- Passes a holding brake's 5 N m from a friction disc to a motor shaft. z = 0 is the shaft shoulder it stops against.
- Shaft seat: 15.03 mm, solid, z = 0 to 8.
- Disc: a 20.05 mm square hole with R2.5 corners, z = 1 to 8.3. It must slide freely by a quarter of a millimetre, and turn by no more than half a degree.
- The disc is pushed on from the rear, unseen, after the hub is on the shaft.
- Armature face at z = 8.5: no contact.
- Hub and rotor later pass through a 33 mm stator bore.
- Dry, up to 120 °C, some lining dust.
- 5,000 a year.

The torque is small but reverses, so the hub is pressed on without a key. With 0.03 mm of interference on 15 mm, the pressure is about 92 MPa on a 20 mm hub; over 7 mm of bore and with friction of 0.12 it holds some 27 N m, five times the need.

C45 bar is turned, the square is milled, and the fits are ground. Pressing swells the hub, so its flats are made 19.97 and finish just under 20. The disc keeps 0.05 to 0.06 mm of play, under half a degree over the flats.

The corners are left round at 25 mm. They clear the radii in the disc's hole, so the flats carry the load, and they pass the stator easily. The hub is 8 mm long and stops 0.5 short of the armature. A 0.8 mm lead-in on the rear end finds the disc.

The part in CadQuery (millimetres):

```python
"""Brake hub."""

import cadquery as cq

LEAD_IN = 0.5
HUB_SEAT = 15
HUB_L = 8
HUB_FLATS = 20
HUB_CORNERS = 25
HUB_LEAD_IN = 0.8
HUB_SWELL = 0.03  # the shaft widens the hub, so its square is milled this much under size and the disc still floats
HUB_MILLED = HUB_FLATS - HUB_SWELL


square = (
    cq.Workplane("XY")
    .box(HUB_MILLED, HUB_MILLED, HUB_L, centered=(True, True, False))
    .faces(">Z")
    .edges()
    .chamfer(HUB_LEAD_IN)
)

hub = (
    cq.Workplane("XY")
    .circle(HUB_CORNERS / 2)
    .circle(HUB_SEAT / 2)
    .extrude(HUB_L)
    .edges("%CIRCLE")
    .chamfer(LEAD_IN)
    .intersect(square)
)

result = hub
```
